The hull of a six-arm drone carries the arms and houses the electronics. Datum: centre of its underside; nose toward −y; mm.

- Six arms, every 60° from +x: 25 mm tubes rising 8°, axis 27 up at radius 142. M4 × 50 hinge screws sit 16.5 below that axis. The tubes fold 88° down.
- Each tube's inner end carries a hinge root 25.2 wide, with a 10 × 2 O-ring at each side that rubs on the hull. Its heel, 14.5 below the screw when the arm is out, ends the fold against the hull.
- A hand-turned sleeve locks each tube: thread 33 × 4, right-hand, cone seat 30 to 28 across, 46 to 50 along the tube from above the hinge screw.
- Each rotor lifts 40 N, 363 from its hinge.
- Arm leads enter with 15.5 × 8 plugs; a split rubber grommet then seals them in a 20 × 11 slot through a 2.5 wall.
- Landing-gear frames below: M4 at x ±60 and ±77, y ±50 and ±64.
- Circuit board 10 up: M3 at (±26, ±44).
- Cover: M3 at radius 145, 55 up; sealing rim 47.5 up.
- Tail: XT90 socket 11.5 up, screws 33 apart; signal lens 24 wide.
- Nose: badge 27 × 14. Floor: XT30 socket at y −92, vent at y 70.
- IP65; 3,000 a year.

Each arm brings 40 N × 363 mm = 14.5 N m into a shell that must also stay dry. One moulding in PA6-GF30 does both, and 3,000 a year pays for the tool.

The tube swings up into a hood that is open below, so thrust presses it against the roof. The hinge pocket behind also opens downward, which lets the tool form it and keeps it outside the sealed room. Its roof has a 20 × 11 mm slot for the leads and their plug.

Flats 15.3 mm each side of the hood's axis interrupt the thread, so that it leaves the mould. The hinge holes are drilled afterwards, 4.1 mm, in line through both cheeks. A slot under each cheek keeps the nut from turning.

Six walls about 2.6 mm thick join the pockets into a ring. Two ribs cross the 2.5 mm floor between the landing-gear screws and rise up to 26 mm above the underside. The cover therefore carries no arm loads.

The part in CadQuery (millimetres):

```python
"""Body."""

import math
import cadquery as cq

SIDES = (1, -1)
DRAFT, LEAST_DRAFT = 1, 0.6  # degrees: where a moulded face is given no other, and on tall ribs
SLOPE, LEAST_SLOPE = (math.tan(math.radians(angle)) for angle in (DRAFT, LEAST_DRAFT))
M3_CLEAR, M4_CLEAR = 3.2, 4.3
M3_INSERT_HOLE = 4
FLOOR, CREASE, RIM = 2.5, 26, 47.5
WALL = 3.5  # at the crease
HULL_LEAN, SHOULDER_LEAN = 10, 2.5  # how far the walls have drawn in at the underside
RIM_IN = (RIM - CREASE) * SLOPE
HALF_HULL = [(0, -153), (36, -150.5), (47, -136), (100.5, -101), (104, 0), (91, 101), (45, 138), (33.5, 150), (0, 153)]
HULL = HALF_HULL + [(-x, y) for x, y in HALF_HULL[-2:0:-1]]
END_Y = HALF_HULL[-1][1]
SHOULDER_R, SHOULDER_HALF, SHOULDER_ROOT, SHOULDER_ROOT_HALF, SHOULDER_ROUND = 154.5, 27.5, 80, 44.5, 2.5
SHOULDER = [(SHOULDER_ROOT, -SHOULDER_ROOT_HALF), (SHOULDER_R, -SHOULDER_HALF), (SHOULDER_R, SHOULDER_HALF), (SHOULDER_ROOT, SHOULDER_ROOT_HALF)]
POCKET_R0, POCKET_R1, POCKET_HALF, POCKET_H, POCKET_WALL = 114, 151, 13.2, 43, 2.5  # hinge pocket, open below
STOP_R, STOP_T, STOP_GAP = 134.3, 4.4, 10  # two fins in the pocket, on which the root's heel lands flat at the end of the fold
RIB_T, RIB_H, RIB_RING, GUSSET_R, GUSSET_H = 2, 5, 36, 84, 32  # floor ribs
BRACE_AT, BRACE_T, BRACE_WINDOW = 107.5, 2.6, (20, 10)  # six walls join the pockets into a ring, which takes the arms' moments
BEAM_T, BEAM_H, BEAM_LOW, BEAM_DIP = 2.6, 26, 14, (20, 55)  # a rib across the floor over each pair of legs, lower where the leads cross it
KEY_X, KEY_Y = (89, 97, 100.5), -85  # two fins that fit under the canopy's nose, but not under its narrower tail
NUT_FLATS, NUT_SLOT, NUT_WALL = 7, (16.7, 23.6), 2  # a slot under each cheek keeps the hinge screw's nut from turning
GROMMET_R = 122
GROMMET_SLOT = (20, 11)
CANOPY_SCREW_R, CANOPY_BOSS_Z, BOSS_D = 145, 55, 8
GRILLE, GRILLE_PITCH, GRILLE_W, GRILLE_TOP, GRILLE_DEEP = 9, 5.4, 2.6, 22, 1.5  # blind grooves in the nose
BADGE_W, BADGE_H, BADGE_T, BADGE_Z = 27, 14, 1, 35
LENS_TOP, LENS_FOOT, LENS_H = 24, 14, 19
BEZEL_W, BEZEL_H = 3.5, 1.5
INLET_Y, INLET_Z, INLET_RECESS, INLET_WALL, INLET_SCREWS = 144, 11.5, (44, 21), 3, 33
XT90 = (22, 11.5)
XT30 = (10.2, 5.2)
PAYLOAD_AT = (0, -92)  # 12 V socket in the floor
BREATHER_AT = (0, 70)
BREATHER_HOLE = 3
FRAME_SEAT = FLOOR + 1.3
ARMS = 6
ARM_R, ARM_H, DIHEDRAL, FOLD = 142, 27, 8, 88
PIN_DROP = 16.5
PIN_HEAD_AT = 27.3
PIN_BORE, CSK_D = 4.1, 9
HEAD_SIDE = (-1, -1, 1, -1, -1, 1)  # the cheek of each shoulder that a driver can reach
TUBE_AT = 6
EYE_R = 6.6
HEEL = 14.5
COLLAR_AT, COLLAR_D = 16, 37
HOOD_D, HOOD_TIP_D, HOOD_SHELL_AT, HOOD_TAPER_AT, HOOD_END, HOOD_LIP = 30, 28, 42, 46, 50, 6.8
HOOD_BORE, HOOD_BORE_DROP = 25.4, 0.18  # the tube has room at its sides and lies against the roof
THREAD_D, THREAD_PITCH, THREAD_CREST, THREAD_AT, THREAD_TURNS = 33, 4, 1, 19.5, 4  # 60 degree trapezoid, right hand
THREAD_FLAT = 15.3  # flats at the parting line
LEG_Y = 57
FOOT_SCREWS_X = (60, 77)  # two rows, so that a side load on the skid doesn't pry them
FRAME_SCREWS = [(x, s * LEG_Y + t * 7) for x in FOOT_SCREWS_X for s in SIDES for t in SIDES]
BOARD_Z = 10
STANDOFFS = [(s * 26, t * 44) for s in SIDES for t in SIDES]


def inset(points, by):
    """A counter-clockwise polygon with every side moved in."""
    moved = []
    for a, b, c in zip(points[-1:] + points[:-1], points, points[1:] + points[:1]):
        n, m = (cq.Vector(p[1] - q[1], q[0] - p[0]).normalized() for p, q in ((a, b), (b, c)))
        corner = cq.Vector(*b) + (n + m) * (by / (1 + n.dot(m)))
        moved.append((corner.x, corner.y))
    return moved


def outline(points, plane, offset=0.0):
    return cq.Workplane(plane).workplane(offset=offset).polyline(points).close()


def trapezoid(width, height, angle, foot=(0, 0)):
    """The corners of a trapezoid that stands with the middle of its base on foot; width is that of its longer side."""
    x, y = foot
    less = height / math.tan(math.radians(angle))
    base, top = width / 2 + min(less, 0), width / 2 - max(less, 0)
    return [(x - base, y), (x + base, y), (x + top, y + height), (x - top, y + height)]


def rounded_rectangle(width, height, radius):
    return cq.Sketch().rect(width, height).vertices().fillet(radius).reset()


def drafted(size, at, amount, angle=DRAFT):
    """A block on the rectangle around at, whose sides lean in by angle."""
    less = 2 * abs(amount) * math.tan(math.radians(angle))
    return (
        cq.Workplane("XY", origin=at)
        .rect(*size)
        .workplane(offset=amount)
        .rect(size[0] - less, size[1] - less)
        .loft(ruled=True)
    )


def cones(foot_r, top_r, height, points):
    return cq.Workplane("XY").newObject([cq.Solid.makeCone(foot_r, top_r, height, cq.Vector(*p)) for p in points])


def round_the_body(part):
    """Copies of a part, one for each arm."""
    turned = [part.rotate((0, 0, 0), (0, 0, 1), 360 / ARMS * k) for k in range(ARMS)]
    return cq.Workplane("XY").newObject([shape for copy in turned for shape in copy.vals()])


def keyed(size, more=0.0):
    """The face of an XT plug: two corners are cut off so that it goes in one way only."""
    x, y, cut = size[0] / 2 + more, size[1] / 2 + more, 0.3 * size[1]
    return [(-x, -y), (x - cut, -y), (x, cut - y), (x, y - cut), (x - cut, y), (-x, y)]


ARM_IN_BODY = cq.Location((ARM_R, 0, ARM_H), (0, 1, 0), -DIHEDRAL)
PIN = cq.Vector(*(ARM_IN_BODY * cq.Location((0, 0, -PIN_DROP))).toTuple()[0])
NUT_TOP = PIN.z + 0.6 * NUT_FLATS
FOLDED_IN_BODY = cq.Location((PIN.x, PIN.y, PIN.z), (0, 1, 0), FOLD - DIHEDRAL) * cq.Location((0, 0, PIN_DROP))
INLET_IN_BODY = cq.Plane((0, INLET_Y - INLET_WALL, INLET_Z), (-1, 0, 0), (0, 1, 0))  # the cut corners, which mark minus, lie toward -x


def hull_outline(z, by):
    p = inset(HULL, by)
    wire = cq.Workplane("XY", origin=(0, 0, z)).moveTo(*p[-1])
    for k in range(0, len(p), 4):  # nose, sides and tail are arcs
        wire = wire.threePointArc(p[k], p[k + 1]).lineTo(*p[k + 2]).lineTo(*p[k + 3])
    return wire.close().val()


def shoulder_outline(z, by, rounded):
    p = inset(SHOULDER, by)
    sketch = cq.Sketch().polygon(p + p[:1])
    if rounded:
        sketch = sketch.vertices(">X").fillet(SHOULDER_ROUND).reset()
    return sketch.moved(cq.Location((0, 0, z)))


def tub_levels(lean, wall):
    """Heights and insets of the body's outside, or with a wall, of its inside."""
    if not wall:
        return [(0, lean), (CREASE, 0), (RIM, RIM_IN)]
    floor = FLOOR * wall / WALL
    return [(floor, lean * (1 - floor / CREASE) + 0.9 * wall), (CREASE, wall), (RIM + 1, wall - RIM_IN)]


def hull(wall=0.0):
    return cq.Workplane(obj=cq.Solid.makeLoft([hull_outline(z, by) for z, by in tub_levels(HULL_LEAN, wall)], True))


def tub(wall=0.0):
    outlines = [shoulder_outline(z, by, not wall) for z, by in tub_levels(SHOULDER_LEAN, wall)]
    shoulder = cq.Workplane("XY").placeSketch(*outlines).loft(ruled=True)
    return hull(wall).union(round_the_body(shoulder))


def thread_turn(radius, crest, depth, start, sweep_angle):
    """One run of the lock thread about x: its crest at radius, its middle at x = start where it is on top."""
    flank = depth * math.tan(math.radians(30))
    height = THREAD_PITCH * sweep_angle / 360
    path = cq.Workplane(obj=cq.Wire.makeHelix(THREAD_PITCH, height, radius))
    profile = [(radius - depth, -crest / 2 - flank), (radius, -crest / 2), (radius, crest / 2), (radius - depth, crest / 2 + flank)]
    turn = outline(profile, "XZ").sweep(path, isFrenet=True)
    on_top = cq.Location(cq.Plane((start, 0, 0), (0, 0, 1), (1, 0, 0)))
    return cq.Workplane(obj=turn.val().moved(on_top * cq.Location((0, 0, -height / 2), (0, 0, 1), -sweep_angle / 2)))


def hood():
    """The threaded stub that the tube swings up into; flats at its sides let the thread leave the mould."""
    back, r = COLLAR_AT - 5.5, HOOD_D / 2
    collar = (
        cq.Workplane("YZ", origin=(back, 0, 0))
        .circle(COLLAR_D / 2)
        .extrude(COLLAR_AT - back)
        .cut(outline([(COLLAR_AT, 0), (COLLAR_AT - 4, -20), (COLLAR_AT + 1, -20), (COLLAR_AT + 1, 0)], "XZ").extrude(20, both=True))
    )
    part = (
        outline([(back, 0), (back, -r), (HOOD_TAPER_AT, -r), (HOOD_END, -HOOD_TIP_D / 2), (HOOD_END, 0)], "XZ")
        .revolve(360, (0, 0, 0), (1, 0, 0))
        .edges(">X")
        .chamfer(0.3)
    )
    for k in range(THREAD_TURNS):
        part = part.union(thread_turn(THREAD_D / 2, THREAD_CREST, THREAD_D / 2 - r + 0.3, THREAD_AT + k * THREAD_PITCH, 220))
    flat = [(THREAD_FLAT - 0.25, -HOOD_LIP - 2), (THREAD_FLAT, 0), (THREAD_FLAT - 0.5, 20)]
    part = part.intersect(outline(flat + [(-y, z) for y, z in flat[::-1]], "YZ").extrude(HOOD_END + 1))
    # the tip is a half shell; the collar runs out below the lips
    below = [(HOOD_SHELL_AT - 0.5, -0.3), (HOOD_SHELL_AT - 2.5, -HOOD_LIP), (COLLAR_AT - 2, -HOOD_LIP), (back - 1, -r), (back - 1, -20), (HOOD_END + 1, -20), (HOOD_END + 1, -0.3)]
    return part.union(collar).cut(outline(below, "XZ").extrude(20, both=True))


def eye_block(width):
    """The arm root's eye and heel, drafted to both sides."""
    def section(y):
        less = abs(y) * LEAST_SLOPE
        r, front, heel, top = EYE_R - less, TUBE_AT - 0.7 - less, less - PIN_DROP - HEEL, -4
        first, last = math.radians(-40), math.acos(front / r)
        start, middle, end = ((r * math.cos(a), r * math.sin(a) - PIN_DROP) for a in (first, (first + last) / 2, last))
        return (
            cq.Workplane("XZ")
            .workplane(offset=y)
            .moveTo(*start)
            .threePointArc(middle, end)
            .lineTo(front, top)
            .lineTo(-r, top)
            .lineTo(-r, heel)
            .lineTo(-2.5 - less, heel)
            .close()
            .val()
        )

    return cq.Workplane(obj=cq.Solid.makeLoft([section(y) for y in (-width / 2, 0, width / 2)], True))


def hinge_pocket():
    """The room for one arm root: a pocket in the shoulder, the channel under the hood and two slots for a nut, all open below."""
    r = HOOD_BORE / 2
    part = drafted((POCKET_R1 - POCKET_R0, 2 * POCKET_HALF), ((POCKET_R0 + POCKET_R1) / 2, 0, -1), POCKET_H + 1)
    folded_root = cq.Workplane(obj=eye_block(3 * POCKET_HALF).val().moved(FOLDED_IN_BODY))
    for s in SIDES:
        foot = (STOP_R - STOP_T / 2, s * (STOP_GAP + POCKET_HALF) / 2, PIN.z + 2)
        part = part.cut(drafted((STOP_T, POCKET_HALF), foot, POCKET_H, -DRAFT).cut(folded_root))
    mouth = POCKET_HALF + 0.6  # leads the two rings in
    part = part.union(outline([(mouth, 0), (mouth - 1, 2), (1 - mouth, 2), (-mouth, 0)], "YZ", STOP_R).extrude(SHOULDER_R - STOP_R))
    channel = (
        cq.Workplane("YZ", origin=(3, 0, -HOOD_BORE_DROP))
        .moveTo(r, 0)
        .threePointArc((0, r), (-r, 0))
        .lineTo(-r - 40 * SLOPE, -40)
        .lineTo(r + 40 * SLOPE, -40)
        .close()
        .extrude(HOOD_END + 5)
    )
    part = part.union(cq.Workplane(obj=channel.val().moved(ARM_IN_BODY)))
    for s in SIDES:
        part = part.union(drafted((NUT_FLATS + 0.2, NUT_SLOT[1] - NUT_SLOT[0]), (PIN.x, s * sum(NUT_SLOT) / 2, NUT_TOP), -NUT_TOP - 1, -DRAFT / 2))
    return part.union(cq.Workplane("XY", origin=(GROMMET_R, 0, POCKET_H)).slot2D(*GROMMET_SLOT, 90).extrude(POCKET_WALL))


def shoulder_inside():
    """What stands inside one shoulder: the pocket's walls, two gussets and the walls round the nut's slots."""
    back, half = POCKET_R0 - POCKET_WALL, POCKET_HALF + POCKET_WALL
    housing = drafted((SHOULDER_R + 2 - back, 2 * half), ((back + SHOULDER_R + 2) / 2, 0, 0), POCKET_H + POCKET_WALL)
    side = [(0, 0), (back + 2, 0), (back + 2, GUSSET_H - 1), (GUSSET_R, FLOOR + RIB_H), (0, FLOOR + RIB_H)]
    gusset = (
        outline(trapezoid(RIB_T + 0.6, GUSSET_H, 89.3, (half - 2.2, 0)), "YZ", RIB_RING * 0.9)
        .extrude(back + 2 - RIB_RING * 0.9)
        .intersect(outline(side, "XZ").extrude(half + 2, both=True))
    )
    wall, top = PIN.x - NUT_FLATS / 2 - NUT_WALL, NUT_TOP + NUT_WALL
    nut_walls = outline([(wall - 0.3, 0), (SHOULDER_R, 0), (SHOULDER_R, top), (wall, top)], "XZ").extrude(SHOULDER_HALF + 3, both=True)
    return housing.union(gusset).union(gusset.mirror("XZ")).union(nut_walls)


def upright_rib(profile, thickness):
    """A rib along x that stands on the body's underside and thins toward its top."""
    height, reach = max(z for _, z in profile), max(abs(x) for x, _ in profile)
    return (
        outline(trapezoid(thickness + height * LEAST_SLOPE, height + 1, 90 - LEAST_DRAFT), "YZ")
        .extrude(reach + 1, both=True)
        .intersect(outline(profile, "XZ").extrude(thickness, both=True))
    )


def stiffeners():
    """The ring of braces and the two floor beams."""
    half, top, (low, high) = BRACE_AT * math.tan(math.pi / ARMS) - POCKET_HALF, POCKET_H + POCKET_WALL, BEAM_DIP
    brace = upright_rib([(-half, 0), (half, 0), (half, top), (-half, top)], BRACE_T).translate((0, BRACE_AT, 0))
    profile = [(BRACE_AT, 0), (BRACE_AT, BEAM_H), (high, BEAM_H), (low, BEAM_LOW)]
    beam = upright_rib(profile + [(-x, z) for x, z in profile[::-1]], BEAM_T)
    return beam.translate((0, LEG_Y, 0)).union(beam.translate((0, -LEG_Y, 0))).union(round_the_body(brace))


def canopy_keys():
    (inner, outer, wall), under_gasket = KEY_X, RIM - 2.5
    profile = [(inner - 1, 1), (wall - HULL_LEAN, 1), (wall, CREASE), (wall, under_gasket), (outer, under_gasket), (outer - 1, CANOPY_BOSS_Z), (inner, CANOPY_BOSS_Z)]
    key = upright_rib(profile, RIB_T).translate((0, KEY_Y, 0))
    return key.union(key.mirror("YZ"))


def brace_window():
    """The way for the two main leads through the tail brace, in line with the inlet."""
    (width, height), start = BRACE_WINDOW, BRACE_AT - BRACE_T
    length = INLET_Y - INLET_WALL - start
    more = length * LEAST_SLOPE
    return (
        cq.Workplane("XZ", origin=(0, start, INLET_Z))
        .placeSketch(
            rounded_rectangle(width, height, 3.5),
            rounded_rectangle(width + 2 * more, height + 2 * more, 3.5 + more).moved(cq.Location((0, 0, -length))),
        )
        .loft(ruled=True)
    )


def lens_notch(more=0.0):
    return inset([(-LENS_FOOT / 2, RIM - LENS_H), (LENS_FOOT / 2, RIM - LENS_H), (LENS_TOP / 2, RIM), (-LENS_TOP / 2, RIM)], -more)


def frame_screws():
    return [(s * x, y) for s in SIDES for x, y in FRAME_SCREWS]


def hinge_heads():
    return [
        cq.Location((0, 0, 0), (0, 0, 1), 360 / ARMS * k) * cq.Location((PIN.x, side * PIN_HEAD_AT, PIN.z), (1, 0, 0), -90 * side)
        for k, side in enumerate(HEAD_SIDE)
    ]


def body_moulding():
    """The body as it leaves the mould."""
    room = (
        tub(WALL)
        .cut(round_the_body(shoulder_inside()))
        .cut(stiffeners())
        .union(brace_window())
        .cut(outline(trapezoid(RIB_T + 0.6, FLOOR + RIB_H + 0.5, 88, (RIB_RING, 0)), "XZ").revolve(360, (0, 0, 0), (0, 1, 0)))
        .cut(cones(BOSS_D / 2 + 0.2, BOSS_D / 2, BOARD_Z, STANDOFFS))
        .cut(cones(5.3, 5, FRAME_SEAT, frame_screws()))
        # flat wall for the power inlet
        .cut(outline(trapezoid(INLET_RECESS[0] + 6, INLET_RECESS[1] + 3, 88), "XZ", INLET_WALL - INLET_Y).extrude(-12))
        .union(outline(trapezoid(INLET_SCREWS + 9, INLET_Z, 92, (0, FLOOR)), "XZ", INLET_WALL - INLET_Y).extrude(5))
    )
    grille = (
        cq.Workplane("XY", origin=(0, -END_Y, 0))
        .rarray(GRILLE_PITCH, 1, GRILLE, 1)
        .rect(GRILLE_W, 30)
        .extrude(GRILLE_TOP)
        .cut(hull().translate((0, GRILLE_DEEP, 0)))
    )
    bezel = (
        outline(lens_notch(BEZEL_W + 0.6), "XZ", 2 - END_Y)
        .workplane(offset=-2 - BEZEL_H)
        .polyline(lens_notch(BEZEL_W + 0.6 - (2 + BEZEL_H) * math.tan(math.radians(10))))
        .close()
        .loft(ruled=True)
        .cut(cq.Workplane("XY", origin=(0, END_Y, RIM)).rect(60, 60).extrude(20))
    )
    body = (
        tub()
        .union(bezel)
        .union(round_the_body(cq.Workplane(obj=hood().val().moved(ARM_IN_BODY))))
        .cut(room)
        .union(canopy_keys())
        .union(round_the_body(cones(BOSS_D / 2 + 0.2, BOSS_D / 2, CANOPY_BOSS_Z - POCKET_H - 1, [(CANOPY_SCREW_R, 0, POCKET_H + 1)])))
        .cut(round_the_body(hinge_pocket()))
    )
    body = (
        body
        .cut(round_the_body(cq.Workplane("XY", origin=(CANOPY_SCREW_R, 0, CANOPY_BOSS_Z)).circle(M3_INSERT_HOLE / 2).extrude(-8)))
        .cut(cq.Workplane("XY", origin=(0, 0, BOARD_Z)).pushPoints(STANDOFFS).circle(M3_INSERT_HOLE / 2).extrude(FLOOR - BOARD_Z))
        .cut(cq.Workplane("XY").pushPoints(frame_screws()).circle(M4_CLEAR / 2).extrude(FRAME_SEAT))
        .cut(cq.Workplane("XY").pushPoints([BREATHER_AT]).circle(BREATHER_HOLE / 2).extrude(FLOOR))
        .cut(grille)
    )
    badge = (
        cq.Workplane("XZ", origin=(0, BADGE_T - END_Y, BADGE_Z))
        .placeSketch(rounded_rectangle(BADGE_W + 0.4, BADGE_H + 0.4, 2.2))
        .extrude(3)
    )
    return (
        body
        .cut(badge)
        .cut(outline(lens_notch(), "XZ", -END_Y).extrude(5))
        .cut(outline(lens_notch(1.2), "XZ", -END_Y).extrude(-BEZEL_H))
        .cut(outline(trapezoid(INLET_RECESS[0], INLET_RECESS[1], 84), "XZ", -INLET_Y).extrude(-12))
        .cut(outline(keyed(XT90, 0.2), INLET_IN_BODY).extrude(INLET_WALL))
        .cut(cq.Workplane(INLET_IN_BODY).pushPoints([(s * INLET_SCREWS / 2, 0) for s in SIDES]).circle(M3_CLEAR / 2).extrude(INLET_WALL))
        .cut(outline(keyed(XT30, 1.45), cq.Plane((*PAYLOAD_AT, 0), (1, 0, 0), (0, 0, 1))).extrude(FLOOR))
    )


def make_body():
    screw = (
        cq.Workplane("XY")
        .circle(PIN_BORE / 2)
        .extrude(-(PIN_HEAD_AT + NUT_SLOT[0] + 1))
        .union(cones(1, CSK_D / 2 + 3, CSK_D / 2 + 2, [(0, 0, 1 - CSK_D / 2)]))
    )
    return body_moulding().cut(cq.Workplane("XY").newObject([screw.val().moved(head) for head in hinge_heads()]))


result = make_body()
```
